A thumb steers with this cap, which sits on the lever of a bought joystick in a hand remote. All heights are from the lever's pivot.

The lever is 3.0 mm in diameter, with two flats 2.4 mm apart from 6.7 mm up to its end at 11.8 mm. It tilts 25° in every direction against a spring of about 1 N. The joystick's frame is 13 mm square and rises to 4 mm; its side units reach 9.1 mm from the axis.

The remote's face has a round collar over the joystick, with a 20 mm opening that ends at 7.7 mm. Inside, the collar is hollowed to a sphere of 12.35 mm radius about the pivot. No gap into the remote may open at any tilt. The thumb must not slip off. The colour is red. Two go in each remote: 400,000 a year.

Since the lever swings about a point, a dome centred on that point can close the opening at every tilt. Its outside radius is 12 mm, 0.35 mm inside the collar's sphere, and its wall is 1 mm. The rim starts 1.2 mm above the pivot; at 25° its raised side is still about 1 mm below the sphere's upper edge. The inside radius of 11 mm clears the joystick's frame.

Above the dome, a 7 mm neck carries a 13 mm thumb cup with twelve teeth round a hollow centre, for grip.

The socket follows the lever's flats, so the cap cannot turn. It is 4.6 mm deep, with 0.04 mm of play a side and four small ribs that crush by 0.1 mm to take up that play.

I mould it in red ABS. The waist between dome and cup is an undercut, so two side slides form it.

The model, in CadQuery:

```python
"""Stick cap."""

import math
import cadquery as cq

DOME_R = 12
DOME_WALL = 1
DOME_RIM = 1.2
NECK_R, NECK_Z, CUP_R, CUP_Z, CUP_TOP, CUP_HOLE, TEETH = 3.5, 13.2, 6.5, 16, 17.6, 4, 12
LEVER_D = 3
LEVER_FLAT = 2.4
LEVER_TOP = 11.8
SOCKET_FOOT = 7.2
SOCKET_PLAY, SOCKET_RIB, SOCKET_CRUSH = 0.04, 0.6, 0.1


def make_stick_cap():
    """Dome, neck and toothed thumb cup; the origin is the stick's pivot."""
    inner, boss = DOME_R - DOME_WALL, LEVER_D / 2 + 1.3
    on_ball = lambda radius, r=None, z=None: (r, math.sqrt(radius ** 2 - r ** 2)) if r else (math.sqrt(radius ** 2 - z ** 2), z)
    cap = (
        cq.Workplane("XZ")
        .polyline([
            on_ball(inner, r=boss + 0.1), (boss, SOCKET_FOOT), (0, SOCKET_FOOT), (0, NECK_Z), (CUP_HOLE / 2 - 0.1, NECK_Z), (CUP_HOLE / 2, CUP_Z - 0.6),
            (CUP_HOLE / 2 + 1.2, CUP_Z + 0.5), (CUP_R - 0.9, CUP_TOP - 0.5), (CUP_R - 0.8, CUP_TOP), (CUP_R - 0.1, CUP_TOP), (CUP_R, CUP_Z),
            (NECK_R, NECK_Z), on_ball(DOME_R, r=NECK_R),
        ])
        .threePointArc(on_ball(DOME_R, r=DOME_R * math.sqrt(0.5)), on_ball(DOME_R, z=DOME_RIM))
        .lineTo(*on_ball(inner, z=DOME_RIM))
        .threePointArc(on_ball(inner, r=inner * math.sqrt(0.5)), on_ball(inner, r=boss + 0.1))
        .close()
        .revolve(360, (0, 0, 0), (0, 1, 0))
    )
    tooth = (
        cq.Workplane("XY", origin=(0, 0, CUP_Z + 0.3))
        .polyline([(3.3, -0.35), (5.4, -1), (5.4, 1), (3.3, 0.35)])
        .close()
        .extrude(CUP_TOP - CUP_Z, taper=8)
    )
    for i in range(TEETH):
        cap = cap.union(tooth.rotate((0, 0, 0), (0, 0, 1), i * 360 / TEETH))
    # flatted socket with four ribs that crush on the lever; the collar over the dome keeps the cap on
    foot = cq.Workplane("XY", origin=(0, 0, SOCKET_FOOT))
    depth = LEVER_TOP - SOCKET_FOOT
    across_round = (LEVER_D + SOCKET_RIB) / 2 - SOCKET_CRUSH
    across_flat = (LEVER_FLAT + SOCKET_RIB) / 2 - SOCKET_CRUSH
    ribs = (
        foot.pushPoints([(across_round, 0), (-across_round, 0), (0, across_flat), (0, -across_flat)])
        .circle(SOCKET_RIB / 2)
        .extrude(depth)
    )
    socket = (
        foot.circle(LEVER_D / 2 + SOCKET_PLAY)
        .extrude(depth)
        .intersect(foot.box(2 * LEVER_D, LEVER_FLAT + 2 * SOCKET_PLAY, depth, centered=(True, True, False)))
        .cut(ribs)
    )
    return cap.cut(socket)


result = make_stick_cap()
```
